The motor housing of a robot arm is closed by a stiff cast lid with an 8 mm flange. The joint between them needs a seal.

- Joint outline, in mm from a common datum: (18, -40), (70, -92), (252, -92), (320, -24), (320, 112), (254, 245), (50, 245), (18, 213). Corner radii are 30 at the fifth and sixth corners and 22 elsewhere.
- The housing's wall is 7 wide at the joint, with 17 mm round bosses at the screws. The lid's land is 23 wide.
- M6 screws at (27, -35), (74, -83), (248, -83), (311, -19), (311, 109), (248, 236), (150, 236), (54, 236), (27, 208) and (27, 80).
- The gap left for the seal is 1 mm. No metal stop sets it: the lid rests on the seal alone.
- Splashed with coolant; IP67 is required.
- Yearly need: 200.

Because the lid is a stiff casting, it can press solid rubber evenly, and a soft foam isn't needed. I take 1 mm nitrile sheet, which stands up to oil and coolant and fills the given gap. As the lid rests on it alone, the screws squeeze it a little thinner, and that makes it seal.

The band is 18 mm wide all round. Nine of the screws stand 8 to 9 mm in from the edge and their bosses reach to about 17.5 mm, so this width covers each boss on its inner side and still lies within the lid's 23 mm land. The tenth, at (248, 236), stands by a rounded corner and only 5.5 mm in: its hole leaves 2.4 mm of rubber toward the edge, and its boss stands 3 mm out past the seal. The joint is still closed there, by the 5 mm of boss on the inner side of the hole, which the rubber covers. The inner corners have a 14 mm radius.

Ten 6.3 mm holes fit closely over the M6 screws and hold the frame in place once these are in. The laser cuts outline, window and holes in one pass.

The part in build123d (millimetres):

```python
"""Box lid gasket."""

import math
from dataclasses import dataclass, replace
from build123d import *

def plan(z):
    """Seen from above: (x, y)."""
    return Plane.XY.offset(z)


def inset(corners, by, least=3):
    """Anticlockwise corners moved inward."""
    moved = []
    for a, b, c in zip(corners[-1:] + corners[:-1], corners, corners[1:] + corners[:1]):
        u, v = (Vector(b[:2]) - Vector(a[:2])).normalized(), (Vector(c[:2]) - Vector(b[:2])).normalized()
        p = Vector(b[:2]) + Vector(-u.Y - v.Y, u.X + v.X) * (by / (1 + u.dot(v)))
        moved.append((p.X, p.Y, max(b[2] - math.copysign(1, u.cross(v).Z) * by, least)))
    return moved


PITCH = {3: 0.5, 4: 0.7, 5: 0.8, 6: 1, 8: 1.25, 10: 1.5, 12: 1.75, 16: 2, 20: 2.5}  # ISO 261, coarse
CLEARANCE = {3: 3.4, 4: 4.5, 5: 5.5, 6: 6.6, 8: 9, 10: 11, 12: 13.5, 16: 17.5, 20: 22}  # ISO 273, medium
COUNTERBORE = {3: 6.5, 4: 8, 5: 10, 6: 11, 8: 15, 10: 18, 12: 20, 16: 26}
GASKET, SPOT_FACE = 1, 1.5


@dataclass(frozen=True)
class Holes:
    """Holes that go down from a plane. kind: drill, ream, tap, or sink for a flat bottom."""
    plane: Plane
    spots: list
    d: float
    depth: float
    kind: str = "drill"
    through: bool = False
    fine: float = 0

    @property
    def pitch(self):
        return self.fine or PITCH[self.d]

    @property
    def core(self):
        """The tap drill, and how deep it goes."""
        return round(self.d - self.pitch + 0.01, 1), self.depth + (0 if self.through else 2 * self.pitch)

    @property
    def places(self):
        return [self.plane.location * Pos(*spot) for spot in self.spots]

    @property
    def threads(self):
        return [{"male": False, "d": self.d, "pitch": self.pitch, "from": list(p.position), "to": list((p * Pos(0, 0, -self.depth)).position)} for p in self.places]


@dataclass(frozen=True)
class Bolts:
    """Socket screws across a joint face, whose normal points to their heads. sunk: depth of the counterbore; through: thickness of a piece tapped right through."""
    plane: Plane
    spots: list
    d: float
    grip: float
    length: float
    sunk: float = 0
    through: float = 0

    @property
    def clear(self):
        return Holes(self.plane.offset(self.grip + self.sunk), self.spots, CLEARANCE[self.d], self.grip + self.sunk, through=True)

    @property
    def counterbore(self):
        return Holes(self.plane.offset(self.grip + self.sunk), self.spots, COUNTERBORE[self.d], self.sunk, "sink")

    @property
    def tapped(self):
        return Holes(self.plane, self.spots, self.d, self.through or math.ceil(self.length - self.grip + 2 * PITCH[self.d]), "tap", bool(self.through))

    @property
    def places(self):
        return [self.plane.location * Pos(*spot, self.grip) for spot in self.spots]

    def on(self, plane):
        """The pattern of a piece that stands on this plane, in the frame of the link."""
        return replace(self, plane=Plane(plane.location * self.plane.location))


MOTOR_BOX = [(18, -40, 22), (70, -92, 22), (252, -92, 22), (320, -24, 22), (320, 112, 30), (254, 245, 30), (50, 245, 22), (18, 213, 22)]
COVER_FLANGE = 8
COVER_GRIP = COVER_FLANGE + GASKET - SPOT_FACE
BOX_TOP = 620
LID_BOLTS = Bolts(plan(BOX_TOP), [(27, -35), (74, -83), (248, -83), (311, -19), (311, 109), (248, 236), (150, 236), (54, 236), (27, 208), (27, 80)], 6, COVER_GRIP, 20, SPOT_FACE)


def outline(corners):
    """A sketch through corners (u, v) or (u, v, radius)."""
    arcs = []
    for a, b, c in zip(corners[-1:] + corners[:-1], corners, corners[1:] + corners[:1]):
        p, r = Vector(b[:2]), b[2] if len(b) > 2 else 0
        u, v = (Vector(a[:2]) - p).normalized(), (Vector(c[:2]) - p).normalized()
        half = math.acos(max(-1, u.dot(v))) / 2
        arcs.append([p + u * (r / math.tan(half)), p + (u + v).normalized() * (r / math.sin(half) - r), p + v * (r / math.tan(half))] if r else [p])
    return joined(arcs)


def joined(arcs):
    """The face inside points and three-point arcs, with straight lines between them."""
    edges = []
    for arc, following in zip(arcs, arcs[1:] + arcs[:1]):
        if len(arc) == 3:
            edges.append(Edge.make_three_point_arc(*arc))
        if (following[0] - arc[-1]).length > 1e-6:
            edges.append(Edge.make_line(arc[-1], following[0]))
    return Face(Wire(edges))


def spun(profile):
    """A profile of corners (radius, height) or (radius, height, rounding) revolved about z."""
    with BuildPart(mode=Mode.PRIVATE) as body:
        revolve(Plane.XZ * outline(profile), Axis.Z)
    return body.part


def drill(*patterns):
    tools = []
    for holes in patterns:
        r = holes.d / 2
        profile = [(0, 0), (r, 0), (r, -holes.depth), (0, -holes.depth)]
        if holes.kind == "tap" and not holes.through:
            core, deep = holes.core
            profile[-1:] = [(core / 2, -holes.depth), (core / 2, -deep), (0, -deep)]
        elif holes.kind == "ream" and not holes.through:
            profile[-1:] = [(r - 0.1, -holes.depth), (r - 0.1, -holes.depth - 1), (0, -holes.depth - 1)]
        tool = spun(profile)
        tools += [place * tool for place in holes.places]
    if tools:
        add(tools, mode=Mode.SUBTRACT)


def plate(sketch, thickness, *patterns, windows=()):
    with BuildPart() as sheet:
        extrude(sketch, amount=thickness, dir=(0, 0, 1))
        for window in windows:
            extrude(window, amount=thickness, dir=(0, 0, 1), mode=Mode.SUBTRACT)
        drill(*[Holes(plan(thickness), spots, d, thickness, through=True) for spots, d in patterns])
    return sheet.part


def gasket(sketch, window, *bolts, thickness=GASKET):
    return plate(sketch, thickness, *[(b.spots, b.d + 0.3) for b in bolts], windows=[window])


result = gasket(outline(MOTOR_BOX), outline(inset(MOTOR_BOX, 18, 14)), LID_BOLTS)
```
